- Closes a robot's wrist from below and carries half of each bearing seat.
- Datum: wrist pitch axis x = 0, parting plane z = 0; the hand rolls about x.
- Upper half: 67 mm wide, x −22 to 63. It offers pilot holes with spigots 1.5 mm high for 2.9 mm screws at (36, ±18) and (57.8, ±22.5), and for 2.2 mm screws at (−10, ±30.2).
- Hand bearings, 24 mm outside and 5 wide, start at x 51.8 and 63.5. The front one presses down with about 320 N under a 3 kg load.
- Steel levers in the cheeks: 12 mm wide, 18 across the round hub on the pitch axis, 4 thick, x −16 to 27, inner faces y = ±23; 7.5 N m each at peak.
- A servo, y ±12.4, x 22 to 51, reaches down to z −9.8.
- The forearm's nose, 45 mm wide and radius 20, turns ±90° between the cheeks.
- Cables run forward from the pitch shaft in the −y cheek.
- The hand's leads wind in a spiral round its hub between the bearings, x 57.2 to 63.1, in a 22 mm bore. They leave it in the parting, toward −y.
- The hand's back turns at x 65.5. A recess in it, 30.2 mm across and reaching x 69, clears the front bearing's boss.
- 200 a year, indoors.

Neither bearings nor servo reach more than 12 mm below the parting, so 16 mm of depth is enough. That keeps the wrist slim where it swings past the forearm. I sinter the half in PA12 and mill the seats, so that bearings and levers are pinched by 0.04 mm when it closes.

The front bearing's 320 N tries to pull the halves apart. Its boss runs out to x 68.5, under the whole bearing, and a web ties it to the two screws at x 57.8. Those two have washers under their heads.

All six screws enter from this side, so their heads sink into pockets in the underside. Shallow sockets take the upper half's spigots with 0.2 mm of play all round. That brings the halves together roughly, and the bearings line up the seats as they close.

The fork's inner faces stand at y = ±23, 0.5 mm clear of the forearm, and the cross wall starts 0.8 mm ahead of its nose. A channel in the −y cheek carries the cables past the lever.

CAD program (CadQuery, mm):

```python
"""Wrist bottom."""

import cadquery as cq

GAP = 0.2
LINK_H = 53
FOREARM_W = 45
FOREARM_H = 40
WRIST_W, WRIST_L, WRIST_Z = 67, 63, (-16, 36.6)
SWING_GAP, CHEEK_GAP = 0.8, 0.5
SERVO_L, SERVO_W, SERVO_H, SERVO_NOSE = 45, 24.8, 29, 9.8  # bus servo
BEARINGS = {"6802": (15, 24, 5)}  # bore, outside, width
SHAFT_BORE = 7.5
LEVER_X, LEVER_W, LEVER_HUB, LEVER_T = (-16, 27), 12, 18, 4
LEVER_POCKET_X, LEVER_POCKET_T = (LEVER_X[0] - GAP, LEVER_X[1] + GAP), LEVER_T + 0.3
HAND_SERVO_X = 51
HAND_SEATS = (51.8, 63.5)
HUB_D = 29
SPIRAL_D = (11, 22)
SPIRAL_X = (57.2, 63.1)
PLAIN = (2.9, 13, 4.5, 0)
LOADED = (2.9, 13, 4, 0.5)
FINE = (2.2, 9.5, 3.5, 0)
WRIST_SCREWS = [(x, s * y, kind) for x, y, kind in ((36, 18, PLAIN), (57.8, 22.5, LOADED), (-10, 30.2, FINE)) for s in (-1, 1)]


def span(half):
    return -half, half


def block(x, y, z):
    """A box between pairs of coordinates."""
    size = [abs(b - a) for a, b in (x, y, z)]
    return cq.Workplane("XY").box(*size, centered=False).translate((min(x), min(y), min(z)))


def rod(plane, start, d, length):
    """A cylinder from start, along the plane's normal."""
    return cq.Workplane(plane, origin=start).circle(d / 2).extrude(length)


WRIST_CHEEK = FOREARM_W / 2 + CHEEK_GAP
PINCH = -0.04
END_ROOM = 0.15


def bearing_seat(x, size, lips=(2, 2), fit=PINCH):
    """A seat from x along the axis, with shoulders that clear the inner ring."""
    _, outside, width = BEARINGS[size]
    seat = rod("YZ", (x - END_ROOM, 0, 0), outside + fit, width + 2 * END_ROOM)
    return seat.union(rod("YZ", (x - lips[0], 0, 0), outside - 2.5, width + sum(lips)))


def head_pocket(kind):
    d, *_, washer = kind
    return 7.4 if washer else 2 * d + 0.2


w, (low, high), back, r = WRIST_W / 2, WRIST_Z, FOREARM_H / 2 + SWING_GAP, 22
rear = HAND_SEATS[0] - END_ROOM

wrist = (
    cq.Workplane("XZ")
    .polyline([(-r, low), (WRIST_L, low), (WRIST_L, high), (back, high), (-r, high - 14)])
    .close()
    .extrude(w, both=True)
    .edges("|Y and <X")
    .fillet(r)
    .edges("<Y or >Y or >X")
    .fillet(2)
    .cut(block((-r - 1, back), span(WRIST_CHEEK), (low, high)))
    .cut(block((back + 1.6, WRIST_L - 2), span(w - 2), (low + 2, high - 2)))
)

for x0, x1 in ((back + 1, back + 5), (HAND_SERVO_X - 9, HAND_SERVO_X - 6)):
    wrist = wrist.union(block((x0, x1), span(SERVO_W / 2 + 2.5), (low + 1, high - 1)))
for s in (-1, 1):
    wrist = wrist.union(block((back + 1, LEVER_X[1] + 2), (s * (WRIST_CHEEK - 1), s * (w - 1)), (low + 1, high - 1)))  # round the levers' tips
wrist = wrist.union(rod("YZ", (rear, 0, 0), HUB_D, HAND_SEATS[1] + 5 - rear))
# a web to the screws beside the seats
wrist = wrist.union(block((rear, WRIST_L - 1), span(WRIST_SCREWS[3][1]), (low + 1, HUB_D / 2)))
for x, y, kind in WRIST_SCREWS:
    if x > back:
        wrist = wrist.union(rod("XY", (x, y, low + 1), head_pocket(kind) + 2.2, high - low - 2))

# the servo's pocket
wrist = wrist.cut(
    block(
        (HAND_SERVO_X - SERVO_H - GAP, HAND_SERVO_X),
        span(SERVO_W / 2 + GAP),
        (-SERVO_NOSE - GAP, SERVO_L - SERVO_NOSE + GAP),
    )
)
for x in HAND_SEATS:
    wrist = wrist.cut(bearing_seat(x, "6802"))
wrist = wrist.cut(rod("YZ", (rear, 0, 0), SPIRAL_D[1], HAND_SEATS[1] - rear))

# the spiral's way out, in the parting, where silicone holds its end
way_out = (
    cq.Workplane("YZ", origin=(SPIRAL_X[0] + 0.8, 0, 0))
    .polyline([(-7, -8.4), (-7, 2.5), (-17, 2.5), (-17, -2.5)])
    .close()
    .extrude(WRIST_L - SPIRAL_X[0] - 2.3)
)
wrist = wrist.cut(way_out).cut(block((rear, SPIRAL_X[0] + 1), (-17, -13.5), span(2.5)))

# A pocket in each cheek, milled to pinch the lever's flats; on -y the cables leave the shaft and run forward.
for s in (-1, 1):
    wrist = wrist.cut(
        block(LEVER_POCKET_X, (s * WRIST_CHEEK, s * (WRIST_CHEEK + LEVER_POCKET_T)), span((LEVER_W + PINCH) / 2))
    ).cut(rod("XZ", (0, s * WRIST_CHEEK, 0), LEVER_HUB + 2 * GAP, -s * LEVER_POCKET_T))
wrist = wrist.cut(block((-SHAFT_BORE / 2, 12), (-w + 1.4, -WRIST_CHEEK - LEVER_T), span(SHAFT_BORE / 2)))
wrist = wrist.cut(block((0, 34), (-w + 1.4, -w + 5.4), span(SHAFT_BORE / 2)))

# the half below the parting
half = wrist.intersect(block((-r - 1, HAND_SEATS[1] + 6), span(w + 1), (low - 1, 0)))

for x, y, kind in WRIST_SCREWS:
    d, length, seat, washer = kind
    spigot = d + 1.4
    for across, depth in ((d + 0.4, seat), (spigot + 2 * GAP, 1.7)):
        half = half.cut(rod("XY", (x, y, 0), across, -depth))
    half = half.cut(rod("XY", (x, y, -seat), head_pocket(kind), -LINK_H))

result = half
```
